- Holds the cutter of a desktop engraver on its spindle motor's shaft.
- Shaft: 5 mm, plain and round, 17 mm of it free below the motor's nose.
- Cutters: 3.175 mm shank, 28 mm long over all, the last 8.5 mm being the point. They are changed often, with a hex key, by people without training.
- Turns at 7,000 rpm close to the work and to fingers, so nothing may stick out or throw it off balance.
- Torque: 0.056 N m in steady cutting, 0.15 N m for moments. Side force at the cutter: 20 N.
- Wood, plastic and glass-fibre dust.
- 3,000 a year.

Balance and true bores matter most, so the chuck is a round sleeve turned from C360 brass, 12 mm across and 22 long. Brass cuts cleanly, takes small threads well and doesn't rust.

The upper 12 mm is bored 5 mm for the shaft, which leaves 5 mm of shaft free under the motor. The lower 10 mm is bored 3.2 mm, only 0.025 over the cutter's shank. Pushed up against the shaft, a 28 mm cutter stands 18 mm out.

Each end has two M3 set screws, opposite each other, so their weights cancel. At the shaft the peak torque is 0.15 N m / 2.5 mm = 60 N, shared by two screws. The wall there is 3.5 mm, so a 3 mm set screw ends below the surface, and round the thinner cutter it sinks deeper still.

This is simpler than a collet, but the shank's play lets the cutter run slightly off centre.

The model, in FreeCAD:

```python
"""Chuck."""

import math

import FreeCAD as App
import Part
from FreeCAD import Vector

LEAD_IN = 0.5
SHAFT_D = 5
CHUCK_D = 12
CHUCK_L = 22
CHUCK_SHAFT_IN = 12
CHUCK_BORE = 3.2
CHUCK_SCREW_END = 5
Z = Vector(0, 0, 1)


def lead_in(d, origin, z_dir, size=LEAD_IN):
    """A chamfer on the mouth of a hole at origin, whose z_dir points out of the piece."""
    return Part.makeCone(d / 2 + size, d / 2 - size, 2 * size, origin, -z_dir)


CHUCK_HOLES = [(z, a) for z in (CHUCK_SCREW_END, CHUCK_L - CHUCK_SCREW_END) for a in (0, 180)]


def radial(r, z, angle):
    """A place at radius r and the direction that points away from the axis."""
    a = math.radians(angle)
    out = Vector(math.cos(a), math.sin(a), 0)
    return out * r + Vector(0, 0, z), out


d = CHUCK_D
length = CHUCK_L
small = CHUCK_BORE
large = SHAFT_D
large_depth = CHUCK_SHAFT_IN
holes = CHUCK_HOLES
thread = 3

body = Part.makeCylinder(d / 2, length)
body = body.makeChamfer(LEAD_IN, [e for e in body.Edges if isinstance(e.Curve, Part.Circle)])
body = body.cut(Part.makeCylinder(small / 2, length))
body = body.cut(Part.makeCylinder(large / 2, large_depth, Vector(0, 0, length - large_depth)))
body = body.cut(lead_in(large, Vector(0, 0, length), Z, 0.3))
body = body.cut(lead_in(small, Vector(0, 0, 0), -Z, 0.3))
for z, a in holes:
    origin, out = radial(d / 2, z, a)
    body = body.cut(Part.makeCylinder(thread / 2, d / 2, origin, -out))

result = body
Part.show(result)
```
